Inside the rolling forearm drive of a welding robot, a torch cable needs a clear way of 50 mm past greased gears, and this piece parts the two. It is fixed in the roll shaft, in a 54 mm counterbore 17 mm deep; measured back from the counterbore's mouth, it passes through a reducer bore of 55.1 mm up to 69 mm away, then through a 54 mm lip seal whose lip runs at 81 mm, and it must come out past the end of a cover at 89 mm. It turns with the shaft by 150° each way at up to 470°/s, the reducer's input spins round it at up to 3,900 rpm, it carries no load but the rubbing cable, and 4,000 are needed a year.

The 50 mm way and the 55.1 mm reducer bore leave little for a wall. I make it 2 mm: 50 mm inside and 53.96 mm outside, which keeps 0.57 mm all round from the spinning input. That needs a stiff, round tube, so it is steel, turned from tube stock.

One end is 54.06 mm over its last 18 mm and is pressed into the counterbore. The press fit holds it, with no room needed for screws or a collar. The other end stands 2 mm out of the cover, so the cable never touches the seal. Overall length is 108 mm.

C45 can be induction hardened where the lip runs, and the track is then ground. The rubbing speed is low, π × 54 mm × 1.3 turns/s = 0.22 m/s, but dust at the lip would score soft steel. The 0.5 mm chamfers lead the tube into its counterbore, but they are too small for the seal: they leave the end 53 mm across, and a lip for a 54 mm shaft wants a taper from about 50 mm. The 2 mm wall has no room for that, so the seal goes on over a thin tapered mounting sleeve, or its lip may be cut or folded.

The model, in FreeCAD:

```python
"""Roll tube. It lies along z, from 70 to 178; the counterbore's mouth is at z = 161, and the way back from it runs toward -z."""

import FreeCAD as App
import Part
from FreeCAD import Vector

LEAD_IN = 0.5
PLAY, TIGHT = 0.04, 0.02  # off a pilot that slides in, on a journal that is pressed

ROLL_OUTPUT = 164
PASSAGE = 50
ROLL_TUBE_D = 54

GEAR_COVER_BOSS = 72

start, step, end = GEAR_COVER_BOSS - 2, ROLL_OUTPUT - 4, ROLL_OUTPUT + 14
bore = PASSAGE / 2
pilot = (ROLL_TUBE_D - PLAY) / 2
journal = (ROLL_TUBE_D + 3 * TIGHT) / 2

# A turned profile with its outside corners chamfered.
ROLL_TUBE_PROFILE = [
    (bore, start + LEAD_IN),
    (bore + LEAD_IN, start),
    (pilot - LEAD_IN, start),
    (pilot, start + LEAD_IN),
    (pilot, step),
    (journal, step),
    (journal, end - LEAD_IN),
    (journal - LEAD_IN, end),
    (bore + LEAD_IN, end),
    (bore, end - LEAD_IN),
]

points = [Vector(radius, 0, level) for radius, level in ROLL_TUBE_PROFILE]
profile = Part.Face(Part.makePolygon(points + [points[0]]))

result = profile.revolve(Vector(0, 0, 0), Vector(0, 0, 1), 360)
Part.show(result)
```
